Four of these hold a folding pocket knife together, and three of the four are tool pivots; 200,000 a year are needed in all. Each passes through 2.6 mm holes in a 10.8 mm stack of plates, tools and springs, with a ring 0.8 mm thick and 4.5 mm across on each outer face. Whittling puts 1,250 N across the pin from one tool or spring about 1.8 mm thick, carried by a 0.8 mm plate on one side and a 0.6 mm plate on the other. Grip scales cover both ends, with blind pockets 5 mm across that leave 1 mm above each ring. The joint is never opened again, and it gets damp.

Bending decides the diameter. The plates' middles are 2.55 mm apart, so 1,250 N gives 625 x (1.275 - 0.45) = 516 N mm. A 2.5 mm pin then sees 340 MPa, against about 500 MPa yield for cold-drawn 304 wire. At 2 mm it would see 660 MPa and bend.

Drawn 304 is also ductile enough to rivet and resists damp. One end is cold headed and the other is riveted in place, so there is no thread to work loose.

The shank between the heads is 10.8 + 2 x 0.8 = 12.4 mm long. Both heads are 3.8 mm across, which keeps them on the rings, and 0.6 mm high, which leaves 0.4 mm under the scale. Their rims are rounded to 0.3 mm.

CAD program (FreeCAD, mm):

```python
"""Pin."""

import FreeCAD as App
import Part
from FreeCAD import Vector

LINER_T = 0.8
DIVIDER_T = 0.6
TOOL_T = 1.8
SIDE_PLAY = 0.05
LAYER_T = TOOL_T + SIDE_PLAY
STACK = 2 * LINER_T + 3 * DIVIDER_T + 4 * LAYER_T
PIN_D = 2.5
HEAD_D, HEAD_H, HEAD_R = 3.8, 0.6, 0.3
COLLAR_T = 0.8
GRIP = STACK + 2 * COLLAR_T

head = Part.makeCylinder(HEAD_D / 2, HEAD_H, Vector(0, 0, GRIP / 2))
rim = [e for e in head.Edges if e.BoundBox.ZMin > GRIP / 2 + HEAD_H / 2]
head = head.makeFillet(HEAD_R, rim)

shank = Part.makeCylinder(PIN_D / 2, GRIP, Vector(0, 0, -GRIP / 2))
pin = shank.multiFuse([head, head.mirror(Vector(0, 0, 0), Vector(0, 0, 1))]).removeSplitter()

result = pin
Part.show(result)
```
